- Air piston that opens and shuts the needle of a glue gun.
- Datum: its front face with the valve shut; z rearward.
- Cylinder: 45 mm bore, floor at z -1.5. The cover's rim starts at z 19.5.
- Needle: enters from the front, with a 4.46 mm land to z 5, M4 thread to z 16 and a plain 3 mm pintle, its flat end at z 20. It must be centred, and no air may pass.
- Closing spring: 34 mm outside, 25 mm inside, front end at z 5.5, 555 to 650 N.
- Stop screw: M6, on the axis, its end at z 33.
- Stroke: 3 mm, thousands of times a day, at about 100 mm/s.
- Air: up to 6.9 bar on either side.
- Bought seals: O-ring 40 x 2.5 mm; split guide band 45 x 42 x 4 mm.
- Volume: 400 a year.

Strokes of 30 ms want a light piston, and the stop screw hits it on a small face, so I use 7075 aluminium. The stroke and the screw fix the length: 33 less 3 gives 30 mm.

The rim is 12 mm long and 44.6 mm in diameter, so the guide band touches the bore and the metal does not. O-ring and band have a groove each. The spring stands in a ring-shaped pocket, 35 mm outside, which keeps it central and leaves 3.5 mm of wall under the band's groove.

A 14 mm hub carries the needle's blind hole: a 4.5 mm reamed mouth to centre the land, then M4, then the floor on which the needle is tightened. Being blind, it lets no air through. Two flats, 12 mm across, hold the hub while screwing.

Rim, grooves and needle hole are turned in one chucking, since they must share an axis. The pocket and flats are milled.

The part in build123d (millimetres):

```python
"""Piston."""

from build123d import *

M4 = (4, 0.7)
GROOVE_W = 2
LEAD_IN = 0.5
BODY = 65
EDGE = 0.4
SPRING_POCKET_D = 35
LAND_D = 4.5
PISTON_D = 44.6
PISTON_L = 12
PISTON_FLOOR = 5.5
PISTON_ALL = 30
SPRING_SEAT_W, HUB_D, HUB_AF, HUB_FLATS_L = 8, 14, 12, 9
PISTON_TAPPED, NEEDLE_IN = 17, 20
PISTON_GROOVE = 3.2
PISTON_GROOVE_D = 40.6
PISTON_GROOVE_W = 3.3
BAND_GROOVE = 8.5
BAND_D = 42
BAND_W = 4
LAND_HOLE = [(LAND_D, 7.5), (4.3, 8)]
IN_FACE = (Align.CENTER, Align.CENTER, Align.MAX)
DOWN = (0, 0, -1)


def facing(way, at, turn=0):
    """A place whose z points along way."""
    return Location(Plane(at, x_dir=(0, 1, 0) if way[0] else (1, 0, 0), z_dir=way)) * Rot(0, 0, turn)


def tap_drill(thread):
    return round(thread[0] - thread[1], 1)


def holes(way, points, steps, mouth=0):
    """Stepped holes in the face that looks along way; mouth is their chamfer."""
    with Locations(*[facing(way, at) for at in points]):
        for d, depth in steps:
            Cylinder(d / 2, depth, align=IN_FACE, mode=Mode.SUBTRACT)
        if mouth:
            Cone(steps[0][0] / 2, steps[0][0] / 2 + mouth, mouth, align=IN_FACE, mode=Mode.SUBTRACT)


def half_section(points, plane=Plane.XZ):
    """The outline (radius, z) of a turned piece."""
    with BuildSketch(plane) as sketch:
        with BuildLine():
            Polyline(*points, close=True)
        make_face()
    return sketch.sketch


def groove(z, root_d, width=GROOVE_W):
    """A groove round a turned piece."""
    revolve(half_section([(root_d / 2, z - width / 2), (BODY, z - width / 2), (BODY, z + width / 2), (root_d / 2, z + width / 2)]), Axis.Z, mode=Mode.SUBTRACT)


def plain_outside(r, length, lead=LEAD_IN):
    return [(r - lead, 0), (r, lead), (r, length - lead), (r - lead, length)]


PISTON_FRONT = plain_outside(PISTON_D / 2, PISTON_L)
PISTON_REAR = [(HUB_D / 2, PISTON_L), (HUB_D / 2, PISTON_ALL - LEAD_IN), (HUB_D / 2 - LEAD_IN, PISTON_ALL)]

with BuildPart() as part:
    revolve(half_section([(0, 0), *PISTON_FRONT, *PISTON_REAR, (0, PISTON_ALL)]), Axis.Z)
    groove(PISTON_GROOVE, PISTON_GROOVE_D, PISTON_GROOVE_W)
    groove(BAND_GROOVE, BAND_D, BAND_W)
    # The needle is centred in the reamed mouth and screwed tight against the floor: nothing is set, and no air can pass
    holes(DOWN, [(0, 0, 0)], [*LAND_HOLE, (M4[0], PISTON_TAPPED), (tap_drill(M4), NEEDLE_IN)], EDGE)
    # Spring seat and spanner flats
    with BuildSketch(Plane.XY.offset(PISTON_L)):
        Circle(SPRING_POCKET_D / 2)
        Circle(SPRING_POCKET_D / 2 - SPRING_SEAT_W, mode=Mode.SUBTRACT)
    extrude(amount=PISTON_FLOOR - PISTON_L, mode=Mode.SUBTRACT)
    with Locations((0, 0, PISTON_ALL)):
        with PolarLocations(HUB_AF / 2, 2):
            Box(HUB_D, HUB_D, HUB_FLATS_L, align=(Align.MIN, Align.CENTER, Align.MAX), mode=Mode.SUBTRACT)

result = part.part
```
